A flat cable feeds a travelling gripper and turns back on itself round this roller. Datum: the roller's axis.

- Cable: 4.5 mm wide and 0.3 mm thick, with copper of 0.025 mm. It must not bend tighter than a 10 mm radius.
- Axle: a fixed 3 mm steel pin.
- The frame round it is 9.6 mm wide inside, along the axis, and 22.4 mm long. Its inside corners have a 1.6 mm radius.
- The cable pulls with about 2 N on each run, 4 N in all, and moves at 150 mm/s to and fro.
- It must stay in its track when it goes briefly slack.
- Open plates pass below: no oil, and no bearing that needs any.
- 150 a year.

With 4 N on it and 150 mm/s at the cable, the roller turns at some 140 rpm. Acetal runs dry on a steel pin at that load, so a plain 3.1 mm bore does, and the whole part is turned from rod.

The groove's floor has the 10 mm radius that the cable needs. Bending then strains the copper by 0.0125 / 10.15 = 0.12 %. The groove is 5.5 mm wide, which gives the cable 0.5 mm on either side.

Two rims, each 1 mm thick and 1 mm high, bring the diameter to 22 mm. That leaves 0.2 mm to the frame's ends, less than the cable's thickness, so a slack cable cannot slip out there.

Hubs of 6 mm diameter stand 0.85 mm out from the rims. Only they touch the frame, near the axis, where rubbing costs little torque. Over the hubs the roller is 9.2 mm long and has 0.4 mm of end play.

Each rim has a 0.5 mm chamfer on its edge away from the groove. With the roller 0.2 mm to one side and the bore's 0.05 mm of play taken up, a sharp edge there would overlap the frame's rounded corner by 0.03 mm; the chamfer leaves a gap of 0.13 mm.

The model, in CadQuery:

```python
"""Cable roller. Its axis is z, and z = 0 is the end of one hub."""

import cadquery as cq

PIN_D = 3
FLEX_W = 4.5
FLEX_R = 10
ROLLER_FORK_HALF = 7.8
ROLLER_FORK_WALL = 3


def about(middle, half):
    return middle - half, middle + half


CABLE_ROLLER_L, CABLE_ROLLER_D, CABLE_ROLLER_HUB, CABLE_ROLLER_BORE = 2 * (ROLLER_FORK_HALF - ROLLER_FORK_WALL) - 0.4, 2 * FLEX_R + 2, 6, PIN_D + 0.1
CABLE_GROOVE = about(CABLE_ROLLER_L / 2, FLEX_W / 2 + 0.5)
CABLE_HUB_L = CABLE_GROOVE[0] - 1
CABLE_RIM_CHAMFER = 0.5  # keeps the rims off the frame's rounded corners


def turned(*corners):
    """A solid of revolution about z through corners (radius, z)."""
    return cq.Workplane("XZ").polyline(corners).close().revolve(360, (0, 0), (0, 1))


inside, hub, rim = CABLE_ROLLER_BORE / 2, CABLE_ROLLER_HUB / 2, CABLE_ROLLER_D / 2
half = [(inside, 0), (hub, 0), (hub, CABLE_HUB_L), (rim - CABLE_RIM_CHAMFER, CABLE_HUB_L), (rim, CABLE_HUB_L + CABLE_RIM_CHAMFER), (rim, CABLE_GROOVE[0]), (FLEX_R, CABLE_GROOVE[0])]

result = turned(*half, *[(r, CABLE_ROLLER_L - z) for r, z in half[::-1]])
```
